One rigid beam joins the first and last legs on the left of a walking toy and hangs on two knee pins.

Places in mm, as (rear, up, outboard) from the front pin's axis at the pin shoulder's stop:
- Pins: at (0, 0) and (23.3, -3). Each has a knurled tail, 2.2 by 3.3, pressed from inboard against a stop at 0. The outer ends should look plain.
- Front thigh, a channel about 4 wide inside: seat centre (-22.4, 22.3, 0.8), 5.5 long between ribs. It opens down and runs forward, 14° outboard, rising at 32°.
- Front shin, a similar channel: seat centre (-49.7, 9.6, 11.5). It opens to the rear, 28° inboard, and its top leans that way, 41° from upright.
- Hind thigh: seat centre (28.6, 7.7, -2.0), 7 long between ribs. It opens down and runs to the rear, 10° outboard, rising at 27°.

The legs are smoke polycarbonate and fixed for good. Worst load: 14 N up at the hind foot, 65 behind the front pin, from a 20 N push on the toy's back while its other side stands on the wider-set middle legs. The front foot, 62 ahead, takes up to 2 N. The beam is on show and should be clear. Indoor use, 200,000 a year.

The hind foot rules the sizes. It stands 65 - 23 = 42 mm behind the rear pin, so that pin's region sees 14 x 42 = 588 N mm. The girder between the pins is 3.6 mm thick and grows from 4.4 to 5.6 mm in width toward the rear. At the rear pin it has 14 mm³: 42 MPa before any twist, where PC yields at about 62. At 4.8 mm in width it would have only 9.8 mm³ and bear 60 MPa. The hind arm slopes 4 mm inboard and is twisted as well, so that 4.8 x 3.4 mm would be weaker still. It is 5.6 x 4.5 mm, with the extra thickness on its outboard side, clear of the parts on the pin. At the rear pin it is cut flush with the boss, whose outer end stays plain. Where it enters the thigh, it is cut to fit between the flanks. This place still needs a load test, since the twist isn't in these sums.

The lightly loaded front leg has two slimmer arms, about 2.5 mm thick and at least 3.2 mm wide. One goes to the thigh and one to the shin.

It is one moulding in clear PC, which can be cemented to the legs. The parting follows the ridges of the six-sided arms. Each arm ends in a tenon shaped to its channel. The pin bosses are 5.9 mm across and 4.3 mm long, with blind bores 0.015 mm under the tails.

The model, in CadQuery:

```python
"""Left inner beam.

X runs to the rear and Y up, from the front pin's axis. Z runs outboard from the toy's middle plane,
so the stop of the pins' shoulders lies at Z = 21.3.
"""

import math
import cadquery as cq

DRAFT = math.tan(math.radians(1))
PLAY = 0.2  # between mouldings that slide or only pass each other
STEEL_GRIP = 0.015  # interference of steel pins, low lest the PC craze; a knurl's crests stand proud of it
LEAD, PIN_LEAD = 0.3, 0.15  # lead-in of bores and shaft ends, and of the close pivots
REAR_KNEE = (23.3, -3)  # seen from the beam's front knee
EYE_D = 5.9
BAR, GIRDER, GIRDER_END_W, HIND_ARM = (3.4, 2.5), (4.4, 3.6), 5.6, (5.6, 4.5)  # the last two carry the hind foot's 14 N past the rear pin
PIN_JOURNAL = 5.4
PIN_TAIL_D = 2.2
PIN_TAIL = 3.3
PIN_BOSS = PIN_TAIL + 1
KNEE_X = 15.9
FLARE, SHELL_WALL, CROWN_WALL = 0.12, 1.2, 1.5
TIBIA_ROWS = [(-15, 1, 1.9, 2), (0, 0.3, 1.9, 2), (5, -1.3, 1.8, 1.9), (41, -33, 1.5, 1.2)]
TIBIA_EDGE = [(-33, 39.3), (-35.6, 34), (-32.6, 31), (-30.8, 30.6), (-16.9, 15), (-16.6, 9.3), (-9.5, 1.7), (-10.2, 1), (-10.1, -2.6), (-6.1, -7.4), (-2.4, -12.6)]
WEB_DEPTH = 4.5
TENON = {"front": (-7.5, -13), "rear": (-13.5, -20.5)}
RIB_T = 1.3
FEMUR_ROWS = {"front": [(-1, 0.3, 1.6, 1.4), (6, -2.4, 1.6, 1.4), (23, -13, 1.6, 1.2)],
              "rear": [(-1, -0.3, 1.6, 1.4), (3, 1.4, 1.6, 1.4), (10, 0.2, 1.6, 1.4), (26, -9, 1.5, 1.2)]}
FEMUR_EDGE = {"front": [(0, -7.4), (-5, -9.6), (-7.8, -9), (-10.2, -10.4), (-15.2, -14.2), (-17.6, -14.2), (-20.8, -12.6)],
              "rear": [(0, -8.6), (-6, -8.2), (-11, -11), (-17, -12.2), (-24.5, -9.8)]}
FEMUR_AT = {"front": (-37.4, 0.9, 40.7), "side": (-21.6, 0, 33.2)}
FEMUR_YAW = {"front": -14, "side": 0}
LEGS = {1: ((-65.8, -11.4, 41.3), -62, 0),
        4: ((65.2, -20.5, 25.8), 80, -3)}


def turned(profile, at):
    """A profile of (radius, height), revolved about the plane's normal."""
    return cq.Workplane("XZ", origin=(*at, 0)).polyline(profile).close().revolve(360, (0, 0, 0), (0, 1, 0))


def barrel(at, d, z0, z1, widest):
    """A round that is drafted both ways from the parting, with both ends chamfered."""
    low, high = d / 2 - DRAFT * (widest - z0), d / 2 - DRAFT * (z1 - widest)
    return turned([(0, z0), (low - LEAD, z0), (low, z0 + LEAD), (d / 2, widest), (high, z1 - LEAD), (high - LEAD, z1), (0, z1)], at)


def bar(path, width=BAR[0], thickness=BAR[1]):
    """A six-sided bar along rows of (X, Y, Z) or (X, Y, Z, width), with its ridges on the parting; gives the corners of its end."""
    spots = [complex(*row[:2]) for row in path]
    ways = [(b - a) / abs(b - a) for a, b in zip(spots, spots[1:])]
    climbs = [abs(b[2] - a[2]) / abs(q - p) for a, b, p, q in zip(path, path[1:], spots, spots[1:])]
    sections = []
    for k, (row, middle) in enumerate(zip(path, spots)):
        before, after = max(k - 1, 0), min(k, len(ways) - 1)
        mitre = 1j * (ways[before] + ways[after]) / (1 + (ways[before] / ways[after]).real)
        ridge = (row[3] if len(row) > 3 else width) / 2
        half = thickness / 2 * (1 + 0.15 * min(climbs[before], climbs[after]))
        corners = [(ridge, 0), (ridge - 0.55, half), (0.55 - ridge, half), (-ridge, 0), (0.55 - ridge, -half), (ridge - 0.55, -half)]
        sections.append([(middle.real + mitre.real * w, middle.imag + mitre.imag * w, row[2] + up) for w, up in corners])
    wires = [cq.Wire.makePolygon([cq.Vector(*p) for p in section], close=True) for section in sections]
    return cq.Workplane(obj=cq.Solid.makeLoft(wires, True)), sections[-1]


def pin_socket(at, face):
    """A blind bore for a pivot pin's tail; the pin's shoulder stops on the face."""
    r, end = (PIN_TAIL_D - STEEL_GRIP) / 2, face + PIN_TAIL + PLAY
    return turned([(0, face), (r + PIN_LEAD, face), (r, face + PIN_LEAD), (r, end), (0, end)], at)


FEMUR_WAY = cq.Plane(origin=(0, 0, 0), xDir=(0, 0, 1), normal=(-1, 0, 0))


def channel(rows, on, depth=24):
    """The room in a leg shell: a crown with bevels and flaring flanks."""
    wires = []
    for place, crown, land, bevel in rows:
        corner = bevel + SHELL_WALL / 2
        wide = land + corner - SHELL_WALL * math.sqrt(2)
        corners = [(CROWN_WALL, wide - corner + CROWN_WALL), (corner, wide), (depth + 1, wide + FLARE * (depth + 1 - corner))]
        half = [(crown - back, w) for back, w in corners]
        outline = [*half, *((u, -w) for u, w in reversed(half))]
        wires.append(cq.Wire.makePolygon([on.toWorldCoords((u, w, place)) for u, w in outline], close=True))
    return cq.Workplane(obj=cq.Solid.makeLoft(wires, True))


def across(points, width=24):
    return cq.Workplane("XZ").polyline(points).close().extrude(width / 2, both=True)


def crown_at(rows, place):
    a, b = next((a, b) for a, b in zip(rows, rows[1:]) if place <= b[0])
    return a[1] + (b[1] - a[1]) * (place - a[0]) / (b[0] - a[0])


def rib_outline(rows, place, thickness):
    """A drafted rib across a channel, as (height, place along it)."""
    crown, half = crown_at(rows, place), thickness / 2
    return [(crown + 1, place - half), (crown + 1, place + half), (crown - WEB_DEPTH, place + half - 0.1), (crown - WEB_DEPTH, place - half + 0.1)]


def femur_room(kind):
    near, far = TENON[kind]
    room = channel(FEMUR_ROWS[kind], FEMUR_WAY)
    for s in (near + RIB_T / 2, far - RIB_T / 2):
        room = room.cut(across([(-place, z) for z, place in rib_outline(FEMUR_ROWS[kind], -s, RIB_T)]))
    return room


def tibia_wall():
    """Where nothing that sits in the tibia may reach."""
    zone = across([(8, TIBIA_EDGE[0][1]), *TIBIA_EDGE, (8, TIBIA_EDGE[-1][1])])
    return zone.cut(channel(TIBIA_ROWS, cq.Plane.XY()))


def femur_wall(kind):
    edge = FEMUR_EDGE[kind]
    zone = across([(edge[0][0], 9), *edge, (edge[-1][0] + 0.5, 9)])
    return zone.cut(femur_room(kind))


def femur_place(kind):
    """The femur within its leg; the front one is turned toward straight ahead."""
    return cq.Location(FEMUR_AT[kind], (0, 0, 1), FEMUR_YAW[kind])


def leg_place(number):
    """A leg within its beam."""
    at, way, tilt = LEGS[number]
    flat, up = cq.Vector(math.sin(math.radians(way)), 0, math.cos(math.radians(way))), cq.Vector(0, 1, 0)
    c, s = math.cos(math.radians(tilt)), math.sin(math.radians(tilt))
    return cq.Location(cq.Plane(origin=at, xDir=flat * c + up * s, normal=up * c - flat * s))


def spot(place, u, z, w=0):
    return (place * cq.Location((u, w, z))).toTuple()[0]


def hull(points):
    """The convex solid around the points."""
    points = [cq.Vector(*p) for p in points]
    sides = {}
    for i, a in enumerate(points):
        for j, b in enumerate(points[:i]):
            for c in points[:j]:
                normal = (b - a).cross(c - a)
                if normal.Length < 1e-9:
                    continue
                normal = normal.normalized()
                heights = [(p - a).dot(normal) for p in points]
                if min(heights) > -1e-6 or max(heights) < 1e-6:
                    sides[tuple(k for k, h in enumerate(heights) if abs(h) < 1e-6)] = normal
    faces = []
    for corners, normal in sides.items():
        ring = [points[k] for k in corners]
        centre = sum(ring, cq.Vector(0, 0, 0)) * (1 / len(ring))
        x = ring[0] - centre
        y = normal.cross(x)
        ring.sort(key=lambda p: math.atan2((p - centre).dot(y), (p - centre).dot(x)))
        faces.append(cq.Face.makeFromWires(cq.Wire.makePolygon(ring, close=True)))
    return cq.Workplane(obj=cq.Solid.makeSolid(cq.Shell.makeShell(faces)))


def tenon(root, place, corners, wall, half=2.2):
    """An arm's end: it grows from the points root into the room of a leg shell, where it is glued."""
    end = hull([*root, *(spot(place, u, z, way * half) for u, z in corners for way in (1, -1))])
    return end.cut(cq.Workplane(obj=wall.val().moved(place)))


def femur_tenon(root, place, kind, heights):
    """heights: its lower and upper corner at the near rib, and its upper and lower at the far one."""
    near, far = TENON[kind]
    return tenon(root, place, list(zip((near, near, far, far), heights)), femur_wall(kind))


def make_inner_beam():
    boss_start = KNEE_X + PIN_JOURNAL
    boss_end = boss_start + PIN_BOSS
    level, knee = (boss_start + boss_end) / 2, REAR_KNEE
    first, first_femur, last_femur = leg_place(1), leg_place(1) * femur_place("front"), leg_place(4) * femur_place("side")

    beam = barrel((0, 0), EYE_D, boss_start, boss_end, level).union(barrel(knee, EYE_D, boss_start, boss_end, level))
    girder, _ = bar([(0, 0, level), (5, -3.2, level), (knee[0] - 6, -4.6, level, GIRDER_END_W), (*knee, level, GIRDER_END_W)], *GIRDER)
    beam = beam.union(girder)

    # Stay to the front tibia
    stay, end = bar([(0, 0, level), (-9, -1.4, level), (-26, -3.6, level), spot(first, -21.8, 9.3), spot(first, -20.2, 15)], 3.2)
    beam = beam.union(stay).union(tenon(end, first, [(-14, 17.5), (-18.5, 24), (-22, 21.5)], tibia_wall()))

    # Arms to the front and hind femurs
    top = spot(first_femur, -10, -11)
    arm, end = bar([(0, 0, level, 4), (-7.5, 2, level, 4.6), (-16.3, 7.9, top[2], 4), (top[0] + 0.1, top[1] - 1.5, top[2], 3.6), (*top, 3.6)])
    beam = beam.union(arm).union(femur_tenon(end, first_femur, "front", (-8.2, -2.6, -7, -11)))

    # The hind arm lies 0.55 outboard of the girder's level, clear of the rod's eye on the pin
    top = spot(last_femur, -17, -13.2, -0.55)
    arm, end = bar([(*knee, level + 0.55), (knee[0] + 1.2, knee[1] + 3, level + 0.25), top], *HIND_ARM)
    beam = beam.union(arm).union(femur_tenon(end, last_femur, "rear", (-10.5, -2, -6, -10.4)))

    # It is cut to fit between the thigh's flanks, and flush with the boss's outer end
    beam = beam.cut(cq.Workplane(obj=femur_wall("rear").val().moved(last_femur)))
    beam = beam.cut(cq.Workplane("XY", origin=(*knee, boss_end)).rect(14, 14).extrude(1))

    return beam.cut(pin_socket((0, 0), boss_start)).cut(pin_socket(knee, boss_start))


result = make_inner_beam()
```
